- Holds a pool robot's lid shut and opens with one finger.
- Datum: floor, midway between axles; x right, y forward, z up (mm).
- Lid: a tongue 28 wide, its tip at y 82, its top at z 230.7. Its lower front edge is bevelled, from y 80.4 at z 226.9 to y 82 at z 229.1. It pushes up with 8 N.
- Seat in the deck: x ±34.6, y 84.4 to 111.6, floor at z 221 and 2.5 thick. The surface round it falls from z 235.2 at y 85 to 231.8 at y 106. Its rear wall has a notch for tongue and latch, open to the lid: 48.2 wide at its foot at z 225, and wider above.
- Two slots in that floor at x ±20, 6.9 wide, allow 5 mm of travel forward. 2.9 screws with washers go in from below.
- Spring: 6 across, along y from 87.1 to 100.6, at z 224; 2.9 N shut, 5.2 N open. Its front end bears on a post on the seat's floor, 9 wide, y 100.6 to 103, up to z 227.1; a cheek on each side of the spring starts at y 97.6 and ends at z 224.
- The lid should also click shut by itself.
- Wet fingers, sun, sand. 40,000 a year.

It slides on plastic, wet and with some sand, under a spring of only 3 N. Acetal slides without grease, and one moulding holds all the features. Plain acetal chalks and cracks in the sun, so it must be a UV-stabilised grade.

- The body is 68 x 21 mm and its top follows the deck, so only the finger ribs stand up, by 0.7 mm.
- A nose 48 mm wide reaches back to y 78.6. It covers the tongue by 3.4 mm, and the 5 mm of travel clears it by 1.6 mm.
- The nose's underside lies 0.3 mm over the tongue, and its rear edge slopes so that a closing lid can push it aside.
- Two guides of 6.6 mm run in the slots. They are 2.7 mm long, so the washers leave 0.2 mm of play on the 2.5 mm floor.
- The body is hollow from below, and ribs inside form the spring's pocket.
- Three low ribs on top give the finger a hold.

The part in build123d (millimetres):

```python
"""Latch."""

import math
from build123d import *

WALL = 2.5
DRAFT = 1
LEAST_DRAFT = 0.6
SHUT_OFF = 3  # the lean of a window's edge along which steel shuts on steel
CORNER_R = 1.2
PLAY = 0.2
LEAD_IN = 0.5
SMALL_SCREW, SCREW, LARGE_SCREW = 2.9, 3.5, 3.9  # thread-forming screws, A4
PILOT = {SMALL_SCREW: 2.3, SCREW: 2.8, LARGE_SCREW: 3.1}
LATCH_HALF = 34
LATCH_Y = (85, 106)
LATCH_Z = (221, 236.2)
LATCH_SLOPE = 0.16
LATCH_NOSE = 78.6
LATCH_LIP = 231
NOSE_HALF = 24
LATCH_SCREW = (20, 95.5)
SPRING_D = 6
SIDE = Plane.YZ
UP = (0, 0, 1)
DOWN = (0, 0, -1)


def tan(degrees):
    return math.tan(math.radians(degrees))


def rect(x0, x1, y0, y1, r=0):
    return [(x0, y0, r), (x1, y0, r), (x1, y1, r), (x0, y1, r)]


def centred(width, length, r=0, at=(0, 0)):
    return rect(at[0] - width / 2, at[0] + width / 2, at[1] - length / 2, at[1] + length / 2, r)


def outline(corners, grow=0):
    """A closed wire through corners (u, v, radius), anticlockwise, moved outward by grow."""
    spots, arcs = [Vector(u, v) for u, v, _ in corners], []
    for k, (_, _, r) in enumerate(corners):
        a, b = (spots[k] - spots[k - 1]).normalized(), (spots[(k + 1) % len(spots)] - spots[k]).normalized()
        turn = math.atan2(a.cross(b).Z, a.dot(b))
        tip = spots[k] + Vector(a.Y + b.Y, -a.X - b.X) * (grow / (1 + a.dot(b)))
        r = r and max(r + grow * math.copysign(1, turn), 0.3)
        reach = r * math.tan(abs(turn) / 2)
        arcs.append((tip - a * reach, tip + (b - a).normalized() * (r / math.cos(turn / 2) - r), tip + b * reach) if r else (tip,))
    edges = []
    for before, arc in zip(arcs[-1:] + arcs, arcs):
        edges += [Edge.make_line(before[-1], arc[0])] + ([Edge.make_three_point_arc(*arc)] if len(arc) > 1 else [])
    return Wire(edges)


def stack(sections, plane=Plane.XY):
    """A ruled solid through (wire, height) sections."""
    return Solid.make_loft([plane.offset(height).location * wire for wire, height in sections], ruled=True)


def prism(corners, start, end, draft=0, grow=0, plane=Plane.XY):
    """The outline at start, drawn to end and narrowing by draft on its way."""
    if not draft:
        return Solid.extrude(plane.offset(start).location * Face(outline(corners, grow)), plane.z_dir * (end - start))
    return stack([(outline(corners, grow), start), (outline(corners, grow - abs(end - start) * tan(draft)), end)], plane)


def across(corners, half=300, grow=0):
    """A side view, drawn across the robot."""
    return prism(corners, -half, half, grow=grow, plane=SIDE)


def peg(at, way, d, length, draft=DRAFT):
    """A round boss or hole, d across where it starts, narrowing by draft."""
    if not draft:
        return Solid.make_cylinder(d / 2, length, Plane(at, z_dir=way))
    return Solid.make_cone(d / 2, d / 2 - length * tan(draft), length, Plane(at, z_dir=way))


def pilot(at, way, screw, depth):
    """The cored hole of a thread-forming screw, with its lead-in."""
    r = PILOT[screw] / 2
    return turned([(0, -LEAD_IN), (r + LEAD_IN, -LEAD_IN), (r + LEAD_IN, 0), (r, LEAD_IN), (r - (depth - LEAD_IN) * tan(LEAST_DRAFT), depth), (0, depth)], Plane(at, z_dir=way))


def turned(profile, plane=Plane.XY):
    """A solid of revolution through (radius, height) corners."""
    return plane.location * Solid.revolve(Face(Wire.make_polygon([(r, 0, z) for r, z in profile])), 360, Axis.Z)


def nose_width():
    """The latch's nose is as wide as this; under its lip the sides lean for the shut-off."""
    low, high = LATCH_Z
    rows = [((LATCH_LIP - low) * tan(SHUT_OFF), low), (0, LATCH_LIP), ((LATCH_LIP - high) * tan(DRAFT), high)]
    return across([(NOSE_HALF + out, z, 0) for out, z in rows] + [(-NOSE_HALF - out, z, 0) for out, z in reversed(rows)]).rotate(Axis.Z, 90)


(rear, front), (low, high), (x, y) = LATCH_Y, LATCH_Z, LATCH_SCREW
top = lambda at: high - (at - LATCH_NOSE) * LATCH_SLOPE
below_top = lambda sink: across([(70, low - 5, 0), (120, low - 5, 0), (120, top(120) - sink, 0), (70, top(70) - sink, 0)])
with BuildPart() as room:
    add(prism(rect(-LATCH_HALF, LATCH_HALF, rear, front, 4), low, high, DRAFT, -2) & below_top(2.2))
    add([peg((side * x, y, low), UP, 6.6, 14, -DRAFT) for side in (1, -1)], mode=Mode.SUBTRACT)
    fillet(room.faces().sort_by(Axis.Z)[-1].edges(), CORNER_R)
    add([prism(centred(1.8, 7, at=(side * 4.3, rear + 3.5)), low, high, -LEAST_DRAFT) for side in (1, -1)] + [prism(centred(1.8, 18, at=(0, rear + 4)), low + SPRING_D + 0.4, high, -DRAFT)], mode=Mode.SUBTRACT)  # the spring's pocket
with BuildPart() as latch:
    add(prism(rect(-LATCH_HALF, LATCH_HALF, rear, front, 4), low, high, DRAFT) & below_top(0))
    fillet(latch.faces().sort_by(Axis.Z)[-1].edges(), 1.2)
    nose_side = [(LATCH_NOSE, LATCH_LIP, 0), (rear - 0.3, LATCH_LIP, CORNER_R), (rear - 0.1, low, 0), (rear + 3, low, 0), (rear + 3, top(rear + 3), 0), (LATCH_NOSE + 3, top(LATCH_NOSE + 3), 2), (LATCH_NOSE, LATCH_LIP + 1, 0)]
    add(across(nose_side) & nose_width())  # the nose, which lies over the lid's tongue
    add(room.part, mode=Mode.SUBTRACT)
    add([peg((side * x, y, low + 1), DOWN, 6.6, WALL + 1 + PLAY, 0) for side in (1, -1)])  # guides in the deck's slots
    add([prism(centred(44, 1.6, 0.6, (0, front - k)), top(front - k) - 1, top(front - k) + 0.7) for k in (5, 9, 13)])  # ribs for the thumb
    add([pilot((side * x, y, low - WALL - PLAY), UP, SMALL_SCREW, 12.5) for side in (1, -1)], mode=Mode.SUBTRACT)

result = latch.part
```
